In the base of a small robot, a steering sprocket has to wait in position, chain already round it, until a shaft comes down from above and takes it over. Please design the thing it waits on. We need one a year.

Heights are from the top of the 8 mm base plate, which has a 20 mm hole on the shaft's axis. The sprocket weighs 135 g and has a 25 mm bore. Its flat underside runs at 11.6 mm, and the chain's inner edge is 29 mm from the axis. The 25 mm shaft ends at 13.8 mm. A rubber sleeve 14.5 mm across turns with the shaft and runs down the axis through the plate. Once the shaft is in, the sprocket must turn freely, at up to 5 rpm, though it may brush your part. A key drives it; it has no set screw, and nothing on the shaft holds it up. Nobody can reach in to remove it or oil it.

The part centres the sprocket during assembly and then carries its weight. I turn it from acetal, because the sprocket will slide on it for years without oil.

A 19.8 mm spigot, 4 mm long, drops into the plate's 20 mm hole and centres it with no screws. The body is 36 mm across, which gives the sprocket a steady face and stays 11 mm inside the chain. Its top is at 11.5 mm, 0.1 mm under the sprocket's running height; with nothing else under it, the sprocket sinks that far and slides on the acetal. Its weight of 1.3 N drags with less than 0.01 N m, so it still turns freely.

Above that, a 24.7 mm pilot stands 2 mm into the sprocket's bore. With the spigot's play, it holds the sprocket within 0.25 mm of centre, close enough for the shaft to find the bore, and ends 0.3 mm below the shaft. The 16 mm bore leaves 0.75 mm round the rubber sleeve. Chamfers on spigot and pilot help both to enter.

The model, in CadQuery:

```python
"""Sprocket seat."""

import cadquery as cq

LEAD = 0.5
BASE_CHAIN = dict(pitch=6.35, roller=3.3, inner=3.1, width=7.9, high=6, tooth=2.8)
STEER_SPROCKET = dict(chain=BASE_CHAIN, teeth=32, bore=25, hub=42, length=13, nose=28.5, screw=4, screw_l=6)  # this one is driven by its key and goes without a set screw
PLATE_T = 8
CHASSIS_Z = 188
CHASSIS_TOP = CHASSIS_Z + PLATE_T
STEER_CHAIN_Z = 209
SEAT_D, SEAT_HOLE, SEAT_BORE, SEAT_SPIGOT, SEAT_PILOT, SEAT_PLAY = 36, 20, 16, 4, 2, 0.1  # the centre sprocket waits on its seat, chain and all, for the lid's shaft
SEAT_TOP = STEER_CHAIN_Z - BASE_CHAIN["tooth"] / 2 - SEAT_PLAY


spigot, pilot, top = SEAT_HOLE / 2 - SEAT_PLAY, STEER_SPROCKET["bore"] / 2 - 1.5 * SEAT_PLAY, SEAT_TOP - CHASSIS_TOP
stand = (
    cq.Workplane("XY")
    .circle(SEAT_D / 2)
    .extrude(top)
    .faces(">Z")
    .edges()
    .chamfer(LEAD)
    .faces("<Z")
    .workplane()
    .circle(spigot)
    .extrude(SEAT_SPIGOT)
    .faces("<Z")
    .edges()
    .chamfer(LEAD)
    .faces(">Z")
    .workplane()
    .circle(pilot)
    .extrude(SEAT_PILOT)
    .faces(">Z")
    .workplane()
    .hole(SEAT_BORE)
    .faces(">Z")
    .edges()
    .chamfer(LEAD)
)

result = stand
```
